- A push button on a laboratory instrument's cover, pressed with a finger; three per instrument, 600 a year.
- Datum: the plane that touches the cover's outer surface at the middle button's centre; on it each button's own centre, z outward, y up the row of buttons, x to the right, mm. The cover is curved: at the centres of the outer two buttons its surface lies at about z = -1.1.
- Opening in the cover: an ellipse of 22.6 x 29.6, its axes turned 35 degrees. The cover's back is flat there, at z = -7.6, so the cover is 7.6 thick at the middle button and about 6.5 at the outer two.
- Behind it a switch on a circuit board: its plunger's tip is at z = -9.5 on the centre, moves 0.25 and clicks at 3.5 N.
- An indicator lamp on the board at (-2, 7) must show through the button.
- The next opening's centre is 40 away.
- The button must not fall out forward, and it can only be fitted from behind.
- Wiped with 70% ethanol.

The lamp has to shine through, so the key is cast in translucent green polyurethane, coloured right through and left unpainted.

Its body is an ellipse of 22 x 29 mm, 0.3 mm clear of the opening all round. The middle key stands 0.8 mm proud, the outer two about 1.9 mm, as the cover curves away under them; pressed by 0.25 mm each is still above the cover, so a finger feels the whole stroke. The top edge has a 0.6 mm chamfer.

A flange behind the cover, 1.8 mm wider all round and 1.5 mm thick, keeps the key in. Its back lies at z = -9.5, right on the switch's plunger, and its front leaves 0.4 mm to the cover, so the key is never clamped against the switch.

Over the lamp a 3 mm bore from behind and a 0.5 mm deep recess in front leave a window 1.6 mm thick, which shows as a bright dot in a darker key. All of it draws straight from the mould.

CAD program (build123d, mm):

```python
"""Key."""

from build123d import *

KEY_W = 22
KEY_H = 29
KEY_PAD = -8
KEY_TILT = 35
KEY_WINDOW = (-2, 7)


def rods(places, d, length):
    """Cylinders that run in from each place, against its z axis."""
    return [place * Solid.make_cylinder(d / 2, length, Plane.XY.offset(-length)) for place in places]


def cut(*tools):
    for tool in tools:
        add(tool, mode=Mode.SUBTRACT)


with BuildPart() as key:
    with BuildSketch(Plane.XY.offset(KEY_PAD)):
        Ellipse(KEY_W / 2, KEY_H / 2, KEY_TILT)
    extrude(amount=0.8 - KEY_PAD)
    chamfer(key.edges().sort_by(Axis.Z)[-1], 0.6)
    with BuildSketch(Plane.XY.offset(KEY_PAD)):  # flange behind the cover
        Ellipse(KEY_W / 2 + 1.8, KEY_H / 2 + 1.8, KEY_TILT)
    extrude(amount=-1.5)
    cut(rods([Pos(*KEY_WINDOW, 1)], 3, 0.7), rods([Pos(*KEY_WINDOW, -1.3)], 3, 12))  # thin window for the key's lamp

result = key.part
```
